The front half of a small electric tractor rests on two parallel beams, 380 mm apart over their outer faces. Please design the right-hand one; we need 20 a year.

Measure back from its front end, up from its lower edge and inward from its outer face. A cross plate closes the front end, and a hollow beam 100 × 200 mm is welded across the rear end at 1,596. Battery bearers lie on top, 200 up, and the rocking front axle stops against the lower edge. Ballast plates, 360 wide and 180 high with corners rounded 5 mm, must stand between the two beams. Two 16 mm hood pins pass through at 61 and 126, both 168 up. M8 screws of a power pack enter the top at 1,441 and 1,571, 40 inward.

In a pothole the axle pushes up with 20 kN at 561, shared by both beams. Expect mud and water.

The ballast decides the section: it needs a ledge, and room to slide in. A 200 × 75 × 8 channel with its open side inward gives both. Between the webs there are 364 mm for the 360 mm plates, and between the flanges 184 mm for their 180 mm height; each plate stands on about 65 mm of lower flange.

The rail acts as a cantilever from the rear beam. Its share is 10 kN × 1,035 mm = 10.4 kN m, and the section modulus is 152 cm³, so the stress is about 70 MPa. S235 is enough, and welds easily to the cross members.

Stock channel won't do: rolled 200 × 75 has flanges about 11.5 mm thick, and the 177 mm between them is too little for the plates. The rail is folded from 8 mm plate, 1,596 mm long, and drilled. Its bends, drawn square, get an inside radius of 8 mm, which still lets the plates in; they take about 5% off the section modulus and bring the stress to about 72 MPa. The hood pins get 16.2 mm holes through the web, where the open side leaves their inner ends in reach. The two M8 holes are tapped in the upper flange. They take about 4% off the stiffness near the rear end, which the low stress allows.

The part in CadQuery (millimetres):

```python
"""Right rail. x runs to the rear, with the front end at x = -2296; z = 0 is at half height, so the lower edge is at z = -100; y = 0 is the outer face, and inward is -y."""

import cadquery as cq

SIDES = (-1, 1)  # the two signs of a pair; here the front and the rear screw hole
HOOD_PIVOT = (-2170, 628)
HOOD_STOP_R = 65
HOOD_PIN = 16
RAIL, RAIL_Y, RAIL_Z, RAIL_X = (200, 75, 8), 190, 460, (-2296, -700)
PACK_X, PACK_FEET = -790, (130, 300)

RAIL_L = RAIL_X[1] - RAIL_X[0]
HOOD_STOP = (HOOD_PIVOT[0] - HOOD_STOP_R, HOOD_PIVOT[1])
side = 1

high, wide, t = RAIL
rail = (
    cq.Workplane("YZ", origin=(RAIL_X[0], 0, 0))
    .polyline([(-side * y, z) for y, z in ((0, -high / 2), (wide, -high / 2), (wide, t - high / 2), (t, t - high / 2), (t, high / 2 - t), (wide, high / 2 - t), (wide, high / 2), (0, high / 2))])
    .close()
    .extrude(RAIL_L)
)
hood_holes = (
    cq.Workplane("XZ")
    .pushPoints([(x, z - RAIL_Z - high / 2) for x, z in (HOOD_PIVOT, HOOD_STOP)])
    .circle((HOOD_PIN + 0.2) / 2)
    .extrude(1.5 * t, both=True)
)
pack_holes = (
    cq.Workplane("XY", origin=(0, 0, high / 2))
    .pushPoints([(PACK_X + s * PACK_FEET[0] / 2, side * (PACK_FEET[1] / 2 - RAIL_Y)) for s in SIDES])
    .circle(8 / 2)
    .extrude(1.5 * t, both=True)
)

result = rail.cut(hood_holes).cut(pack_holes)
```
